In a hand-cranked wire drum for bingo balls, two of these link the axle's hubs to the hoops and rings that hold the balls. They stand opposite each other and carry the crank's torque.

Measured from the drum's centre, with z along the axle and r outward:

- Axle: 4 mm, at r 0. The part stays clear of it.
- Hubs: steel washers 14 mm across, with inner faces at z ±45.1.
- Seven hoops of 2.2 mm steel wire lie outside it. Centre radii are 69.0 at z 0, 68.7 at ±13, 67.6 at ±26 and 65.9 at ±39.
- Four 2.2 mm steel rings lie outside each end, at z ±45.9 and r 18.5, 32, 45.5 and 59.
- Crossing wires sink 0.29 mm into each other when joined.
- Worst load: 380 N mm on the axle with the drum held.

200,000 a year.

Every neighbour is thin steel and has to be joined at a crossing, so this is a U of 2.2 mm mild steel wire, made on a bender and resistance welded.

The hoops lie on a shallow curve. The rib's back follows it at a centreline radius of 248 mm and crests at r 67.1. That is 1.9 mm inside the hoops' centres: one wire diameter less the weld's sinking. The legs run straight in at z ±44, flat against hubs and rings.

The corners are bent to 4 mm. The bend then starts just beyond the ring at r 59 and ends just before the hoop at z 39, so both welds sit on nearly straight wire.

The legs stop at r 3.5, 1.5 mm short of the axle, and overlap the hub by 3.5 mm. If one hub took the whole torque, each of its two legs would carry 190 N mm. On a modulus of 1.05 mm³ that is about 180 MPa, below the 235 MPa yield.

The part in CadQuery (millimetres):

```python
"""Long rib."""

from math import asin, cos, pi, sin
import cadquery as cq

wire_d = 2.2
setdown = 0.29  # wires sink into each other where they are welded
drum_r = 69
barrel_r = 250
leg_z, rib_bend = 44, 4
long_rib_end = 3.5
crossing = wire_d - setdown
rib_r = drum_r - crossing


def rib_path(leg_end):
    """A bowed U in the XZ plane, round the drum's axis z."""
    bow = barrel_r - crossing
    slope = asin((leg_z - rib_bend) / (bow - rib_bend))
    bend_x = rib_r - bow + (bow - rib_bend) * cos(slope)  # centre of the corner bends
    bend_z = leg_z - rib_bend
    middle = (pi / 2 + slope) / 2
    mid_x, mid_z = bend_x + rib_bend * cos(middle), bend_z + rib_bend * sin(middle)
    bow_x, bow_z = bend_x + rib_bend * cos(slope), bend_z + rib_bend * sin(slope)
    return (
        cq.Workplane("XZ")
        .moveTo(leg_end, leg_z)
        .lineTo(bend_x, leg_z)
        .threePointArc((mid_x, mid_z), (bow_x, bow_z))
        .threePointArc((rib_r, 0), (bow_x, -bow_z))
        .threePointArc((mid_x, -mid_z), (bend_x, -leg_z))
        .lineTo(leg_end, -leg_z)
    )


def long_rib_path():
    return rib_path(long_rib_end)


path = long_rib_path()
d = wire_d

result = (
    cq.Workplane("YZ", origin=(long_rib_end, 0, leg_z))
    .circle(d / 2)
    .sweep(path)
)
```
